Closes the bevel gear room of a model crawler's axle and holds the ring gear's bearings in place. It faces away from the truck's middle, so rocks hit it.

All sizes in mm from the axle's centre, which lies in the joint face.

1. Ring gear and spool turn about the axle line, within a radius of 12.2.
2. Two 10 × 15 × 4 bearings stand 9 to 13 each side of centre. Half of each lies in the housing, half in this piece.
3. 5 mm shafts leave along the axle line. The housing's 13 mm tubes and its truss start 17.1 each side of centre.
4. The housing takes M2 screws at ±13.4 along the axle and ±12.2 up and down.
5. Nothing may hang more than 20 below centre. On the front axle, the 5 mm tie rod swings in to 17 ahead of centre at full lock, 9.9 above it.
6. At stall, the gears push the spool toward this piece with about 70 N, and up or down with 580 N, which the housing's half-seats share. They also thrust it along the axle, toward the ring gear's side, with 260 N. This acts 10 from the axle line, on the housing's side, and tilts the spool toward this piece at the ring gear's end.
7. Greased inside, mud outside; 10,000 a year.

The split seats are spread by about a third of the 580 N. The bearing at the ring gear's side takes most: some 360 of the 580 N, which spreads its seat by 120 N, 45 of the 70 N, and 260 × 10 / 22 = 120 N from the tilt. That puts some 140 N on each of the two screws there, which is modest for an M2 screw in glass-filled nylon. The lip takes the 260 N at under 10 MPa. Glass-filled nylon, moulded as a round bowl, has few edges to catch on rocks.

The bowl's outside radius is 15.2 mm and its inside 13, which gives a 2.2 mm wall and 0.8 mm round the ring gear. At full lock the tie rod passes 2 mm off the bowl. Two half-round seats of 15 mm clamp the bearings against the housing's halves, with a lip beyond each to stop it moving outward. Past them the shaft openings are 5.8 mm, so little dirt gets in.

A 2.5 mm flange, 34 by 32.8 mm with rounded corners, carries the four screws. It reaches 16.4 mm below centre. Beside the screws the bowl steps in, which leaves their heads room on the flange. All the hollows open toward the joint face, so a plain two-part mould makes it.

The model, in build123d:

```python
"""Axle cover."""

from functools import cache
from math import acos, radians, sin, tan
from build123d import *

M2, M3 = 2, 3
CLEAR = {M2: 2.3, M3: 3.2}
BEARING_W = 4
SPOOL_BEARING_D = 15
TUBE_R, BOWL_R, BOWL_W, SPOOL_SEAT, COVER_W = 6.5, 15.2, 10.6, 9, 17
SPOOL_END = SPOOL_SEAT + BEARING_W
COVER_SCREWS = [(s * 13.4, t * 12.2) for s in (1, -1) for t in (1, -1)]
X, Y, Z = Vector(1, 0, 0), Vector(0, 1, 0), Vector(0, 0, 1)
AXES = {"x": (Plane.YZ, X), "y": (Plane.XZ, Y), "z": (Plane.XY, Z)}
CUT, KEEP = Mode.SUBTRACT, Mode.INTERSECT


def rounded(corners, closed=True):
    """Lines through corners (u, v) or (u, v, radius), and the arcs that round them."""
    points, stops, edges = [Vector(c[0], c[1]) for c in corners], [], []
    for i, corner in enumerate(corners):
        p = points[i]
        if len(corner) < 3 or not corner[2]:
            stops.append((p, None, p))
            continue
        a, b = (points[i - 1] - p).normalized(), (points[(i + 1) % len(points)] - p).normalized()
        half = acos(a.dot(b)) / 2
        run = corner[2] / tan(half)
        stops.append((p + a * run, p + (a + b).normalized() * (corner[2] / sin(half) - corner[2]), p + b * run))
    for i, (start, middle, end) in enumerate(stops):
        if middle is not None:
            edges.append(Edge.make_three_point_arc(start, middle, end))
        following = stops[(i + 1) % len(stops)][0]
        if (closed or i + 1 < len(stops)) and (following - end).length > 1e-6:
            edges.append(Edge.make_line(end, following))
    return Wire(edges)


def outline(*corners):
    return Face(rounded(corners))


def plate(u0, u1, v0, v1, r=0):
    return outline((u0, v0, r), (u1, v0, r), (u1, v1, r), (u0, v1, r))


def prism(axis, start, end, face, draft=0):
    """A sketch in (y, z), (x, z) or (x, y), drawn along the third axis; draft narrows it toward the end."""
    plane, way = AXES[axis]
    solid = Solid.extrude((plane * face).moved(Location(way * start)), way * (end - start))
    if draft:
        walls = [f for f in solid.faces() if abs(f.normal_at().dot(way)) < 0.5]
        solid = solid.draft(walls, Plane(way * start, z_dir=way * (end - start)), draft)
    return solid


def pad(axis, start, end, face, draft=0, mode=Mode.ADD):
    add(prism(axis, start, end, face, draft), mode=mode)


def pin(at, way, d, length, draft=0):
    plane = Plane(at, z_dir=way)
    return Solid.make_cone(d / 2, d / 2 - length * tan(radians(draft)), length, plane) if draft else Solid.make_cylinder(d / 2, length, plane)


def hole(at, way, d, depth, draft=0):
    add(pin(at, way, d, depth, draft), mode=CUT)


def turned(*profile, at=Plane.XY, mode=Mode.ADD):
    """Revolves corners (radius, height) about the plane's normal."""
    add(at * Solid.revolve(Plane.XZ * outline(*profile), 360, Axis.Z), mode=mode)


def bowl(y, side):
    """Half of the axle's centre and its flange: side -1 is the housing's, 1 the cover's."""
    with BuildPart() as part:
        half = [(BOWL_R - 0.3, BOWL_W, 1.5), (10, BOWL_W + 1), (9.6, SPOOL_END + 2, 1), (TUBE_R, SPOOL_END + 2.4), (TUBE_R, COVER_W), (0, COVER_W)]
        turned(*[(c[0], -c[1], *c[2:]) for c in half[::-1]], (BOWL_R, 0), *half, at=Plane((0, y, 0), x_dir=Z, z_dir=Y))
        pad("x", 0, side * 20, plate(y - 20, y + 20, -20, 20), mode=KEEP)
        pad("x", 0, side * 2.5, plate(y - COVER_W, y + COVER_W, -16.4, 16.4, 4.5))
    return part.part


def bowl_room(y):
    half = [(13, SPOOL_SEAT - 0.6, 1), (SPOOL_BEARING_D / 2, SPOOL_SEAT), (SPOOL_BEARING_D / 2, SPOOL_END), (6.6, SPOOL_END), (6.6, SPOOL_END + 0.3), (2.9, SPOOL_END + 0.4), (2.9, COVER_W + 0.1), (0, COVER_W + 0.1)]
    turned(*[(c[0], -c[1], *c[2:]) for c in half[::-1]], *half, at=Plane((0, y, 0), x_dir=Z, z_dir=Y), mode=CUT)


@cache
def make_axle_cover():
    with BuildPart() as part:
        add(bowl(0, 1))
        bowl_room(0)
        for u, v in COVER_SCREWS:
            hole((0, u, v), X, CLEAR[M2], 3)
            hole((2.5, u, v), X, 4.4, 8, 1)
    return part.part


result = make_axle_cover()
```
